One half of a crane's outer leg; two face each other round a sliding inner leg. Heights are from the leg's hinge pin.

- Inner leg: tube 146.05 × 69.85 mm, corner radius 9.5, not machined. Its heel stands at 25 when home and 795 when drawn out; the foot is then at 2,489.
- Foot load: 11.2 kN across the leg, in the plane of the tube's longer side.
- A cylinder, joined through side plates at 1,242 and 136 off the leg's middle, on the side towards which the foot is pressed, also pulls the leg lengthways with 78 kN.
- The lower end, with a 6.35 mm joint plate on each side, turns between cheeks 96.8 apart.
- Between the two channels lie the boss round the hinge pin, 50.8 in diameter, and a stop block 36 wide that slides with the inner leg.
- Drawn out by hand, the inner leg should run on a plastic-faced M16 × 1.5 screw near the mouth. The opposite wall needs greasing.
- Outdoors. 160 a year.

No stock tube fits this closely round the inner leg, and a closed box cannot be folded. Two folded channels can: each is 4.76 mm S355, laser cut and bent with an 8 mm inside radius, which clears the tube's 9.5 mm corners. They leave 0.8 mm of play on every side. At 81 mm wide, plus joint plates, the leg passes between the cheeks.

The channel runs from 20 below the pin to 1,393 above, so 598 mm of inner leg stays inside. The mouth then bears 11.2 × 1,694 / 598 = 32 kN, straight into the channel's web. The lengthways pull makes about 78,000 / 1,600 = 49 MPa in the pair. As it lies off the middle, it also bends the pair; less what the mouth's load takes back, that is 78 × 0.136 − 32 × 0.151 = 5.8 kN m beside the cylinder. On the pair's section modulus of 81,000 mm³ this adds 71 MPa: 120 MPa in all, a third of the steel's yield.

The flanges are 53 mm wide and stop 51.2 mm short of the other channel's, which clears the hinge's boss by 0.2 mm on each side; side plates bridge the gap. One tapped M16 hole at 1,365 takes the glide screw in one channel and serves for greasing in the other, so both are the same piece.

CAD program (build123d, mm):

```python
"""Leg channel."""

import math
from build123d import *

T2 = 1.9
T3 = 3.04
T5 = 4.76
T10 = 9.53
BEND_R = {T2: 2, T3: 4, T5: 8, T10: 22}  # inside radius on the brake
INNER_W = 146.05
INNER_D = 69.85
CHANNEL_X, CHANNEL_Y = INNER_W / 2 + 0.8 + T5, INNER_D / 2 + 0.8 + T5  # half sizes of the outer leg
CHANNEL_GAP, CHANNEL_Z0, CHANNEL_Z1 = 51.2, -20, 1393
GLIDE_Z = (60, 1365)
PLUG_D = 16
DOWN = (Align.CENTER, Align.CENTER, Align.MAX)


def joined(stretches):
    """A face from its corners in turn; each is one point, or the start, middle and end of an arc."""
    edges = []
    for here, following in zip(stretches, stretches[1:] + stretches[:1]):
        if len(here) == 3:
            edges.append(Edge.make_three_point_arc(*here))
        if (following[0] - here[-1]).length > 1e-6:
            edges.append(Edge.make_line(here[-1], following[0]))
    face = Face(Wire(edges))
    return face if face.normal_at().Z > 0 else -face


def outline(*corners):
    """A face through corners (x, y), or (x, y, radius) where they are rounded."""
    points, stretches = [Vector(*c[:2]) for c in corners], []
    for k, (corner, p) in enumerate(zip(corners, points)):
        if len(corner) < 3 or not corner[2]:
            stretches.append([p])
            continue
        a, b = (points[k - 1] - p).normalized(), (points[(k + 1) % len(points)] - p).normalized()
        half, r = math.acos(a.dot(b)) / 2, corner[2]
        stretches.append([p + a * (r / math.tan(half)), p + (a + b).normalized() * (r / math.sin(half) - r), p + b * (r / math.tan(half))])
    return joined(stretches)


def folded(t, *points, r=None):
    """The section of a folded sheet: the points follow one face, and the metal lies to their left."""
    r, path, near, far = r or BEND_R[t], [Vector(*p) for p in points], [], []
    lefts = [Vector(-(b - a).Y, (b - a).X).normalized() for a, b in zip(path, path[1:])]
    for k, p in enumerate(path):
        a, b = lefts[max(k - 1, 0)], lefts[min(k, len(lefts) - 1)]
        q, turn = p + (a + b) * (t / (1 + a.dot(b))), a.cross(b).Z
        radii = (0, 0) if abs(turn) < 1e-9 else (r + t, r) if turn > 0 else (r, r + t)
        near.append((p.X, p.Y, radii[0]))
        far.append((q.X, q.Y, radii[1]))
    return outline(*near, *far[::-1])


edge = CHANNEL_GAP / 2
with BuildPart() as channel:
    extrude(Plane.XY.offset(CHANNEL_Z0) * folded(T5, (edge, -CHANNEL_Y), (CHANNEL_X, -CHANNEL_Y), (CHANNEL_X, CHANNEL_Y), (edge, CHANNEL_Y)), amount=CHANNEL_Z1 - CHANNEL_Z0)
    with Locations(Pos(CHANNEL_X, 0, GLIDE_Z[1]) * Rot(0, 90, 0)):
        Cylinder(PLUG_D / 2, T5, align=DOWN, mode=Mode.SUBTRACT)  # M16 x 1.5 for the glide screw; in the inboard channel the leg is greased through it

result = channel.part
```
